Two fibre receptacles and a 3 mm lamp sit side by side in the end of a handheld meter, and this part carries them and passes their loads to the case: 40 N inward on either receptacle, or 20 N toward the back, 13.5 mm above the outer face. From the middle of that face, in mm, the lamp is at 0 and the receptacles at x ±10, each with a 10 flange outside and an M8 tail with flats 7.2 apart, facing left and right, for a nut inside. The two case halves close on it from y + and y -, each with a groove 35.4 long that reaches y 10.6 and narrows from 2.3 wide at y 0 to 2.1 at its bottom, with its inner ledge starting at y 8.5; 50,000 are needed a year.

A flat plate fills the groove and lets both receptacles be mounted and wired on the bench. It is injection-moulded ABS, 35 x 21 x 2 mm, without slides.

At 40 N, each ledge takes 20 N. The flange's edge is 3.5 mm from the ledge, which makes 70 N mm. A strip 15 mm wide and 2 mm thick has a section modulus of 10 mm³, so the stress is 7 MPa, far below the roughly 40 MPa at which ABS yields.

The receptacle holes are 8.2 mm round with flats 7.3 mm apart, so a tail cannot turn when its nut or a plug is tightened. The lamp's hole has 0.1 mm of clearance all round.

The plate alone would rattle in the tapered groove. Four round pips at (±10, ±9.3) stand 0.15 mm proud of both faces. They measure 2.3 mm across, where the groove is 2.14, and crush to a tight fit as the case closes.

The model, in FreeCAD:

```python
"""Port plate."""

import FreeCAD as App
import Part
from FreeCAD import Vector

PLAY = 0.1
PORT_X = 10
PLATE_W = 35
PLATE_H = 21
PLATE_T = 2
PIPS, PIP_H = [(x, s * 9.3) for x in (-PORT_X, PORT_X) for s in (1, -1)], 0.15  # on both faces, crushed in the groove
THREAD_D = 8
TAIL_AF = 7.2
LAMP_D = 3

plate = Part.makeBox(PLATE_W, PLATE_H, PLATE_T, Vector(-PLATE_W / 2, -PLATE_H / 2, -PLATE_T))
corners = [e for e in plate.Edges if e.BoundBox.ZLength > PLATE_T / 2]
plate = plate.makeFillet(0.5, corners)
plate = plate.cut(Part.makeCylinder(LAMP_D / 2 + PLAY, PLATE_T, Vector(0, 0, -PLATE_T)))

# flats keep the receptacles from turning
ports = [(-PORT_X, 0), (PORT_X, 0)]
holes = []
for x, y in ports:
    flats = Part.makeBox(
        TAIL_AF + PLAY,
        2 * THREAD_D,
        PLATE_T,
        Vector(x - (TAIL_AF + PLAY) / 2, y - THREAD_D, -PLATE_T),
    )
    bore = Part.makeCylinder(THREAD_D / 2 + PLAY, PLATE_T, Vector(x, y, -PLATE_T))
    holes.append(bore.common(flats))

pips = [Part.makeSphere(PLATE_T / 2 + PIP_H, Vector(x, y, -PLATE_T / 2)) for x, y in PIPS]

result = plate.cut(holes).multiFuse(pips)
Part.show(result)
```
